- The inner stage of a robot's arm ends at the top, and a cable chain must start above it. This part holds the chain's end bracket there and backs the chain's first links.
- Datum: the stage's top end and its front face, 70 mm wide, with a 12 mm aluminium wall behind it.
- Chain bracket: 48 mm wide, its sole in the plane of the front face, with two M5 countersunk screws 24 mm apart, 46 mm above the stage's end. They are driven from the rear.
- First hinge: 78 mm above the stage's end. From there the chain rises freely, up to about 1.1 m when the arm is down.
- Chain and lines weigh about 2 kg and are shaken at 3 m/s² in normal work, harder in an emergency stop.
- Moves with the arm, so keep it light.
- 120 a year.

A flat strip would hold the bracket but sway with the chain, so I fold a channel: 3.04 mm DC01 sheet, 76 mm wide and 22 mm deep. Its web backs the chain for about 147 mm above the first hinge, and the flanges leave 11 mm on either side of the 48 mm chain.

The flanges can't run down over the 70 mm stage and its screws, so they stop 6 mm above it. Below that, a flat tongue 58 mm wide lies on the stage's front and takes four M6 screws. That short flat neck is the weakest place. Two kilograms at 3 m/s², half a metre up, give 3 Nm, or 34 MPa. An emergency stop loads it more and is to be tested.

Two M5 clinch nuts take the bracket's screws, since 3 mm of sheet is too thin for a good thread. The piece is laser-cut, bent twice, tumbled and powder-coated.

The part in FreeCAD (millimetres):

```python
"""Chain crest. z = 0 is the tongue's lower end, 55 mm below the stage's top end; y = 0 is the stage's front face, and +y points to the rear."""

import FreeCAD as App
import Part
from FreeCAD import Vector

STRAP = 3.04
CLEARANCE = {3: 3.4, 4: 4.5, 5: 5.5, 6: 6.6, 8: 9, 10: 11, 12: 13, 20: 22}
CLINCH = {3: (4.2, 6.3, 1.5), 4: (5.4, 7.9, 2), 5: (6.4, 8.7, 2)}  # self-clinching nuts: hole, body, height
TWO_Z = 380
CREST_Z, CREST_H, CREST_W, CREST_D, CREST_TONGUE, CREST_HOLES_X, CREST_HOLES_Z = 1397, 280, 76, 22, 61, 18, (18, 43)
CHAIN_HOLES = (32, 12)
ARM_CHAIN_Z = 1910


def both(half, middle=0):
    return middle - half, middle + half


def grid(first, second):
    return [(u, v) for u in first for v in second]


def drill(places, d):
    """Cylinders through the front wall at the places (x, z)."""
    return [Part.makeCylinder(d / 2, STRAP, Vector(u, -STRAP, v), Vector(0, 1, 0)) for u, v in places]


def brick(xs, ys, zs):
    size = [max(v) - min(v) for v in (xs, ys, zs)]
    return Part.makeBox(*size, Vector(min(xs), min(ys), min(zs)))


def rounded(half, front, radius):
    """A block over the height of the channel, with its two upright front edges rounded."""
    block = brick(both(half), (front, CREST_D - STRAP), (CREST_TONGUE, CREST_H))
    edges = [
        e for e in block.Edges
        if abs(e.CenterOfMass.y - front) < 1e-6 and abs(abs(e.CenterOfMass.x) - half) < 1e-6
    ]
    return block.makeFillet(radius, edges)


CREST_SCREWS = grid(both(CREST_HOLES_X), CREST_HOLES_Z)
CREST_NUTS = grid(both(CHAIN_HOLES[1]), [ARM_CHAIN_Z - CHAIN_HOLES[0] - TWO_Z - CREST_Z])

x = CREST_W / 2
channel = rounded(x, -STRAP, 2 * STRAP).cut(rounded(x - STRAP, 0, STRAP))
tongue = brick(both(x - 3 * STRAP), (-STRAP, 0), (0, CREST_TONGUE))
crest = channel.fuse(tongue).removeSplitter()
crest = crest.cut(drill(CREST_SCREWS, CLEARANCE[6]) + drill(CREST_NUTS, CLINCH[5][0]))

result = crest
Part.show(result)
```
